- Part of a fine adjuster for a dish's elevation. It holds an M6 screw captive and also serves as one of the dish's lock bolts.
- Datum: the outer face of a bracket cheek, z = 0, with z outward.
- Cheek and saddle ear behind it are 6.15 mm thick together. The cheek has a 9 mm arc slot, the ear an 8.3 mm hole.
- Behind the ear go an M8 washer and lock nut, 10.8 mm together, tightened to 18 N m (about 11 kN).
- The M6 screw crosses at z = 14, parallel to the cheek, with a 12 mm washer on each side of the post.
- While the nut is eased the post must swivel, and the screw pulls with 110 N.
- 20,000 a year, outdoors.

It is a bolt with a tall head, so it is made as one: cold headed in 23MnB4, threaded, cross drilled, hardened to class 8.8 and zinc coated.

The head is a hexagon, 16 mm across flats and 21 mm high. Two opposite flats give the M6 screw's washers square seats, and a 6.6 mm hole at z = 14 lets the screw turn freely. The washers clear the cheek by 8 mm.

The 8 mm stud is plain where it passes through cheek and ear, so the post swivels on a smooth shoulder and not on a thread. It reaches 12 mm past the ear, enough for the washer and the whole lock nut.

With the nut eased, the screw's pull bends the stud. It pulls along the cheek's slot, so only the ear holds the stud, 17.15 mm from the screw: 110 N x 17.15 mm = 1.9 N m, or about 38 MPa on 8 mm. Tightening is the harder load, and class 8.8 is chosen for its 11 kN.

The model, in OpenSCAD:

```openscad
// Screw post.

$fn = 96;

CLEAR = [[4, 4.5], [5, 5.5], [6, 6.6], [8, 9]]; // clearance holes
T = 3;
EAR_PLAY = 0.15;
GRIP = 2 * T + EAR_PLAY; // cheek and ear together
POST_FLATS = 16;
POST_H = 21;
FINE_H = 14;
STUD_PAST = 12;
eps = 0.01;

// A body of revolution about z, from corners [r, z].
module turned(corners) {
    rotate_extrude() polygon(corners);
}

// A hexagon with chamfered corners.
module hexagon(flats, height) {
    intersection() {
        cylinder(d = flats / cos(30), h = height, $fn = 6);
        turned(hexagon_section(flats, height));
    }
}

function hexagon_section(flats, height) =
    let (edge = 0.06 * flats)
    [[0, 0], [flats / 2, 0], [0.6 * flats, edge], [0.6 * flats, height - edge], [flats / 2, height], [0, height]];

hole = lookup(6, CLEAR);
grip = GRIP;

tip = -grip - STUD_PAST;

module body() {
    difference() {
        union() {
            hexagon(POST_FLATS, POST_H);
            translate([0, 0, tip]) cylinder(r = 4, h = eps - tip);
        }
        translate([0, 0, FINE_H])
            rotate([90, 0, 0])
                cylinder(d = hole, h = 2 * POST_FLATS, center = true);
    }
}

body();
```
